Please design the bracket that hangs one shoulder drive under a picking robot's base plate; 180 a year. Datum: the shoulder axis, y along it, z up.

- Plate underside at z = 65, with clearance holes for M10 at (±60, −47) and (±68, −97.5), and 8 mm dowels at (±40, −47), spacing ±0.04.
- The gearbox enters from behind: flange 118 across seating at y = −58, 90 h7 pilot 10 long, eight M5 on a 109 circle, first at 22.5°. Ahead of the pilot it is 74 across.
- The arm turns in front of y = −28.
- A cover closes the motor side. Its edge presses a sponge strip, 6 wide and 3 thick, to 2 mm. The strip runs 72.5 from the axis below it and meets the plate's strips at x = ±75.5, y = −110.

It carries 130 N m about the axis and a 7.9 kg drive reaching back to y = −323. Washed down, IP65.

The drive hangs behind its seat, so the bracket is a wall with two gussets running back under the plate. It is milled from 6061 block, with no tooling to pay for, and anodised against the wash.

The wall is 24 thick, from y = −34 to −58, which leaves 6 mm to the arm and takes 12 mm of M5 thread. A 76 bore passes the gearbox's 74 body; the 90 pilot seat is 10.5 deep, so the flange seats first.

The gussets are 20 thick and 120 apart, 1 mm clear of the flange on each side. They reach y = −112 and carry the rear M10 threads. Across the front bolts, 130 N m makes 130 / 0.12 = 1.1 kN a side.

One dowel hole is round. The other is a slot 8.02 wide with 1 mm of travel each way, so the ±0.04 spacing cannot jam it. A groove 4 deep in the wall's back holds the sponge strip. At its two ends the floor climbs from z = −3.7 in line with the gusset's slope. A floor that stays at y = −54 up to z = 4, where the slope is already at y = −62.3, misses IP65: the strip bridges a pocket up to 8.3 mm deep and the cover has nothing to press it against.

Left dry, the bracket's top on the plate and the gearbox's flange on its seat let the wash creep through to the motor. Each gets a thin film of flange sealant, of a kind that cures on anodised aluminium, when it is assembled, and a fresh one whenever the joint is opened.

The model, in build123d:

```python
"""Gearbox bracket."""

import math
from build123d import *

SHOULDER_DROP = 90
PITCH = {3: 0.5, 4: 0.7, 5: 0.8, 6: 1, 8: 1.25, 10: 1.5, 12: 1.75, 16: 2}
TAP_DRILL = {3: 2.5, 4: 3.3, 5: 4.2, 6: 5, 8: 6.8, 10: 8.5, 12: 10.2, 16: 14}
DRILL_POINT, RUN_OUT, LEAD = 140, 3, 0.5  # point angle; pitches drilled past a thread; lead-in chamfer
M5_DEPTH = 12
M10_DEPTH = 16
DOWEL_DEPTH = 11
SLOT_TRAVEL, SLOT_PLAY = 1, 0.02  # a second dowel's slot points at the first dowel: its room each way along, and its play across
MOUTH = 0.3
X, Y, Z = Vector(1, 0, 0), Vector(0, 1, 0), Vector(0, 0, 1)


def polar(r, angle):
    return r * math.cos(math.radians(angle)), r * math.sin(math.radians(angle))


def ring(r, count, start=0):
    return [polar(r, start + 360 * k / count) for k in range(count)]


def level(points, z):
    return [(x, y, z) for x, y in points]


def upright(points, y):
    return [(x, y, z) for x, z in points]


PLATE_T = 25
PLATE_CORNER_R = 20
LOBE_R = 80
FACE_Y = -34
BRACKET_BOLTS = [(-60, -47), (60, -47), (-68, -97.5), (68, -97.5)]
BRACKET_DOWELS = [(-40, -47), (40, -47)]
GROOVE_W = 6
GROOVE_DEPTH = 4
BRACKET_H, BRACKET_BACK = SHOULDER_DROP - PLATE_T, -58  # the top and the gearbox's seat: both get flange sealant
GUSSET_T, GUSSET_Y, GUSSET_Z, GUSSET_R = 20, -112, 50, 8
BRACKET_MOUTH, BRACKET_GROOVE_R = 76, 72.5
TP_PILOT = 90
TP_PILOT_L = 10
TP_SCREWS = ring(54.5, 8, 22.5)


def at(point, out=Z, x=None):
    """A place whose z points along out."""
    out = Vector(out)
    return Plane(point, x_dir=x or (X if abs(out.X) < 0.5 else Y).project_to_plane(Plane((0, 0, 0), z_dir=out)), z_dir=out).location


def turned(*profile):
    """A solid of revolution about z, from (radius, z) corners."""
    with BuildPart() as part:
        with BuildSketch(Plane.XZ):
            Polygon(*profile, align=None)
        revolve(axis=Axis.Z)
    return part.part


def point_length(d):
    return d / 2 / math.tan(math.radians(DRILL_POINT / 2))


def drilled(d, depth):
    """A drilled hole below z = 0, with its point."""
    return turned((0, 0), (d / 2, 0), (d / 2, -depth), (0, -depth - point_length(d)))


def bored(d, depth, lead=LEAD):
    """A flat-bottomed hole below z = 0, with its lead-in."""
    mouth = [(d / 2 + lead, 0), (d / 2, -lead)] if lead else [(d / 2, 0)]
    return turned((0, 0), *mouth, (d / 2, -depth), (0, -depth))


def slotted(d, depth):
    """A dowel's slot below z = 0, along x, with its lead-in."""
    with BuildPart() as slot:
        with BuildSketch():
            SlotCenterToCenter(2 * SLOT_TRAVEL, d + SLOT_PLAY)
        extrude(amount=depth, dir=-Z)
        with BuildSketch(Plane.XY.offset(-MOUTH)):
            SlotCenterToCenter(2 * SLOT_TRAVEL, d + SLOT_PLAY)
        extrude(amount=MOUTH, taper=-45)
    return slot.part


def tapped(size, depth):
    """A blind thread below z = 0, with the tap drill's run-out."""
    core, end = TAP_DRILL[size] / 2, depth + RUN_OUT * PITCH[size]
    return turned((0, 0), (size / 2, 0), (size / 2, -depth), (core, -depth), (core, -end), (0, -end - point_length(2 * core)))


def cut(tool, points, out=Z):
    """Takes a hole's shape out of the part in hand at each point; out is the way its mouth looks."""
    with Locations(*[at(p, out) for p in points]):
        add(tool, mode=Mode.SUBTRACT)


def near(shapes, points, reach=1):
    return [s for s in shapes if any((Vector(*p) - s.center()).length < reach for p in points)]


def rim_groove(r, centre, leg):
    """A U of the groove's width: a half circle below centre, and two legs that rise from it."""
    (x, y), w = centre, GROOVE_W / 2
    with BuildSketch() as groove:
        with BuildLine():
            for edge in (r - w, r + w):
                ThreePointArc((x - edge, y), (x, y - edge), (x + edge, y))
                for s in (-1, 1):
                    Line((x + s * edge, y), (x + s * edge, y + leg))
            for s in (-1, 1):
                ThreePointArc((x + s * r - w, y + leg), (x + s * r, y + leg + w), (x + s * r + w, y + leg))
        make_face()
    return groove.sketch


with BuildPart() as bracket:
    with BuildSketch(Plane.XZ.offset(-FACE_Y)):
        with BuildLine():
            Polyline((-LOBE_R, 0), (-LOBE_R, BRACKET_H), (LOBE_R, BRACKET_H), (LOBE_R, 0))
            ThreePointArc((LOBE_R, 0), (0, -LOBE_R), (-LOBE_R, 0))
        make_face()
    extrude(amount=FACE_Y - GUSSET_Y, dir=-Y)
    fillet(bracket.edges().group_by(Axis.Y)[-1].sort_by(Axis.Z)[:-1], PLATE_CORNER_R)
    with BuildSketch(Plane.YZ) as behind:  # what lies behind the gussets' slope
        Polygon((BRACKET_BACK, -LOBE_R), (BRACKET_BACK, 0), (GUSSET_Y, GUSSET_Z), (GUSSET_Y, -LOBE_R), align=None)
        fillet(near(behind.vertices(), [(BRACKET_BACK, 0)]), GUSSET_R)
    extrude(amount=LOBE_R, both=True, mode=Mode.SUBTRACT)
    with BuildSketch(Plane.XZ.offset(-BRACKET_BACK)):
        Rectangle(2 * (LOBE_R - GUSSET_T), 2 * LOBE_R)
    extrude(amount=BRACKET_BACK - GUSSET_Y, mode=Mode.SUBTRACT)
    with BuildPart(mode=Mode.PRIVATE) as groove:
        with BuildSketch(Plane.XZ.offset(-BRACKET_BACK - GROOVE_DEPTH)):
            add(rim_groove(BRACKET_GROOVE_R, (0, 0), 1))
        extrude(amount=12)
        with BuildSketch(Plane.YZ):  # at its ends the floor climbs in line with the gussets' slope
            with Locations((0.02, 0)):  # a hair under it, to clear the fillet
                Polygon((GUSSET_Y, GUSSET_Z), (GUSSET_Y, -2 * GUSSET_Z), (3 * BRACKET_BACK - 2 * GUSSET_Y, -2 * GUSSET_Z), align=None)
        extrude(amount=LOBE_R, both=True, mode=Mode.INTERSECT)
    add(groove.part, mode=Mode.SUBTRACT)
    cut(bored(TP_PILOT, TP_PILOT_L + 0.5), [(0, BRACKET_BACK, 0)], -Y)  # takes the gearbox's 90 h7 pilot
    cut(bored(BRACKET_MOUTH, FACE_Y - BRACKET_BACK), [(0, FACE_Y, 0)], Y)
    cut(tapped(5, M5_DEPTH), upright(TP_SCREWS, BRACKET_BACK), -Y)
    cut(tapped(10, M10_DEPTH), level(BRACKET_BOLTS, BRACKET_H))
    cut(drilled(8, DOWEL_DEPTH), level(BRACKET_DOWELS[:1], BRACKET_H))
    cut(slotted(8, DOWEL_DEPTH), level(BRACKET_DOWELS[1:], BRACKET_H))

result = bracket.part
```
